We need the centre piece of a small electromagnet that pulls and pushes a magnet disc 6 mm across through air.

Measured from the lower end of the winding, the winding runs from 0 to 25.2 mm. It builds up 2.78 mm a side over a 0.06 mm wrap, and the finished coil must pass an 11.9 mm opening. An end cheek 1.8 mm thick sits against each end of the winding and will be bored to suit your piece. Your piece must stand at least 0.5 mm proud of both cheeks: the upper end is the pole face, and three of the four lower ends are the robot's feet.

The current reverses and peaks at 1.38 A in 840 turns. The coil may reach 73 °C. The four pieces of a robot must match in length. Make 20 a year, four to a robot.

The field must follow a reversing current, so the piece needs a magnetic steel that keeps little magnetism of its own. Hardened steel keeps more, and common austenitic stainless hardly conducts the field. S355 bright rod does the job and comes at the finished diameter.

The opening sets the largest diameter: 11.9 − 2 × 2.84 = 6.2 mm. I take 6 mm, which leaves 0.1 mm a side and matches the magnet disc. The length is 25.2 + 2 × 1.8 + 2 × 0.6 = 30 mm, so each end stands 0.6 mm proud.

The rod is sawn, then faced at both ends in the lathe. Facing gives flat poles and one length for all four. A 0.3 mm chamfer at each end lets the cheeks slide on and takes the burr off the feet. The side needs no machining.

CAD program (build123d, mm):

```python
"""Core. z = 0 is its lower end, 2.4 mm below the lower end of the winding."""

from build123d import *

ON_END = (Align.CENTER, Align.CENTER, Align.MIN)
LEAD_IN = 0.3
CORE_D = 6
CORE_L = 30

with BuildPart() as core:
    Cylinder(CORE_D / 2, CORE_L, align=ON_END)
    chamfer(core.edges().filter_by(GeomType.CIRCLE), LEAD_IN)

result = core.part
```
